A brushless alternator has a small generator on its shaft that feeds the main field. This is the magnetic core of that generator's rotor.

- Shaft seat: 90.08 mm diameter, 92 mm long, smooth and without a keyway.
- It turns at 1500 rpm inside eight fixed poles, 66 mm long, with a bore of 201.4 mm. The gap should be about 0.7 mm.
- It carries a three-phase winding, one slot per pole and phase. Each slot must take 150 mm² of winding besides its liner and wedge.
- Six insulated leads, 4 mm² each, pass through from end to end at a radius of 58 mm, 60° apart.
- Build rate: 60 a year.

Eight poles at 1500 rpm reverse the iron's field at 100 Hz. Solid steel would heat up, so the core is a stack of 0.5 mm M400-50A sheets. Laser cutting needs no die, which suits 60 a year. The sheets are bonded, and the bore is then ground to 90 mm, 0.08 mm tight on the shaft.

The core is 200 mm across and 66 mm long, the length of the poles, with the 0.7 mm gap.

Eight poles times three phases gives 24 slots. The teeth are 13 mm wide all the way down, so the flux density stays even along them. The slots between them are 20 mm deep and about 200 mm² in area. Tips 2 mm thick close each slot to a 3 mm opening and hold the wedge in.

Six 10 mm holes at 58 mm radius pass the leads. They leave 8 mm of iron to the bore and 15 mm to the slots.

The model, in build123d:

```python
"""Exciter armature."""

from math import cos, radians, sin
from build123d import *

X, Y, Z = Vector(1, 0, 0), Vector(0, 1, 0), Vector(0, 0, 1)
ADD = Mode.ADD
CUT = Mode.SUBTRACT


def polar(radius, angle):
    return radius * cos(radians(angle)), radius * sin(radians(angle))


def circle_of(diameter, count, start=0.0):
    return [polar(diameter / 2, start + k * 360 / count) for k in range(count)]


def outline(points):
    """A closed polygon; a third number rounds that corner."""
    with BuildSketch() as sketch:
        with BuildLine():
            Polyline([p[:2] for p in points], close=True)
        make_face()
        for u, v, radius in (p for p in points if len(p) > 2 and p[2]):
            fillet(sketch.vertices().sort_by_distance((u, v, 0))[0], radius)
    return sketch.sketch


def rect(u0, u1, v0, v1, radius=0.0):
    return outline([(u0, v0, radius), (u1, v0, radius), (u1, v1, radius), (u0, v1, radius)])


def discs(diameter, centres=((0, 0),)):
    with BuildSketch() as sketch:
        with Locations(*centres):
            Circle(diameter / 2)
    return sketch.sketch


def around(sketch, count, start=0.0):
    return Sketch([Rot(0, 0, start + k * 360 / count) * face for k in range(count) for face in sketch.faces()])


def prism(axis, start, end, sketch, mode=ADD, draft=0):
    """Extrudes a sketch along an axis. The sketch is in y, z for "x"; in x, z for "y"; in x, y for "z"."""
    plane, way = {"x": (Plane.YZ.offset(start), X), "y": (Plane.XZ.offset(-start), Y), "z": (Plane.XY.offset(start), Z)}[axis]
    way = way * (1 if end > start else -1)
    if not draft:
        return extrude([plane * face for face in sketch.faces()], abs(end - start), dir=way, mode=mode)
    block = extrude(sketch.faces(), abs(end - start), taper=draft, mode=Mode.PRIVATE)
    return add(plane * (block if way.dot(plane.z_dir) > 0 else block.mirror(Plane.XY)), mode=mode)


ARMATURE_TOOTH = 13
ARMATURE_SLOT = 22
TOOTH_TIP = 2
EXCITER_LENGTH = 66
EXCITER_R = 100
EXCITER_BORE = 90
EXCITER_SLOTS = 24
FIELD_LEAD_R = 58
FIELD_LEAD_HOLES = circle_of(2 * FIELD_LEAD_R, 6, -30)


def core_slots(count, inner, outer, tooth):
    """What parallel teeth leave open between two radii."""
    return discs(2 * outer) - discs(2 * inner) - around(rect(inner - 1, outer + 1, -tooth / 2, tooth / 2), count, 180 / count)


slots = core_slots(EXCITER_SLOTS, EXCITER_R - ARMATURE_SLOT, EXCITER_R - TOOTH_TIP, ARMATURE_TOOTH)
with BuildPart() as core:
    prism("x", 0, EXCITER_LENGTH, discs(2 * EXCITER_R) - discs(EXCITER_BORE) - slots - around(rect(EXCITER_R - 3, EXCITER_R + 1, -1.5, 1.5), EXCITER_SLOTS))
    prism("x", 0, EXCITER_LENGTH, discs(10, FIELD_LEAD_HOLES), CUT)

result = core.part
```
